The rear deck cover of a tracked robot needs two fixed points that set its position lengthwise. Please design that point; 400 a year.

It stands on the hull's flat steel top and is welded there. The cover's vertical tail wall, 2.66 mm sheet, rests against its rear face and ends 3 mm above the hull. A 6.6 mm high slot in that wall, for an M6 screw from outside, lies 35 mm above the hull. Nobody can reach behind to hold a nut. The cover's sloping roof leaves 60 mm of height.

Cover and mast together push or pull with up to 400 N at the screw, square to the wall, when the robot hits something. Water runs through this space.

A small upright plate does this job: S235, like the hull it is welded to, laser cut and tapped M6 in a jig, so no nut is needed. Once welded, it is painted with the hull, against the water.

The push bends it about its foot: 400 N × 35 mm = 14 N m. At 30 mm wide and 6.35 mm thick the stress is 69 MPa. A 3 mm plate would reach 310 MPa and stay bent. The thickness also gives the M6 screw six turns of thread.

It is 47 mm tall, which leaves 12 mm of metal above the screw's centre and stays clear of the roof. The upper corners are rounded to 5 mm; the lower ones stay square for the weld. That runs along both faces. At the rear it must pass under the cover's wall, so it is dressed there to 2.5 mm high; a higher bead would hold the wall off. With 2.5 mm beads the push loads the weld to about 42 MPa.

CAD program (build123d, mm):

```python
"""Cover lug, drawn flat: Y is up, from the hull's top; Z points to the rear, and the cover's wall rests on the face at z = PLATE."""

from build123d import *

DOWN = (Align.CENTER, Align.CENTER, Align.MAX)
CUT = Mode.SUBTRACT
PLATE = 6.35
HULL_TOP = 293
LAMP_Z = 328


def outline(*points, plane=Plane.XY):
    """Face from (u, v) or (u, v, corner radius), looking along the plane's normal."""
    area = sum(a[0] * b[1] - b[0] * a[1] for a, b in zip(points, points[1:] + points[:1]))
    face = Face(Wire.make_polygon([p[:2] for p in (points if area > 0 else points[::-1])]))
    for p in points:
        if len(p) > 2 and p[2]:
            face = face.fillet_2d(p[2], [face.vertices().sort_by_distance((*p[:2], 0))[0]])
    return face.moved(plane.location)


def bore(d, depth):
    Cylinder(d / 2, depth, align=DOWN, mode=CUT)


def on(plane, points):
    """Locations on a plane, for holes that go in against its normal."""
    return Locations(*[plane.location * Pos(*p) for p in points])


def top(z):
    return Plane.XY.offset(z)


def holes(plane, points, d, depth):
    with on(plane, points):
        bore(d, depth)


with BuildPart() as lug:
    extrude(outline((-15, 0), (15, 0), (15, LAMP_Z - HULL_TOP + 12, 5), (-15, LAMP_Z - HULL_TOP + 12, 5)), PLATE)
    holes(top(PLATE), [(0, LAMP_Z - HULL_TOP)], 6, PLATE)

result = lug.part
```
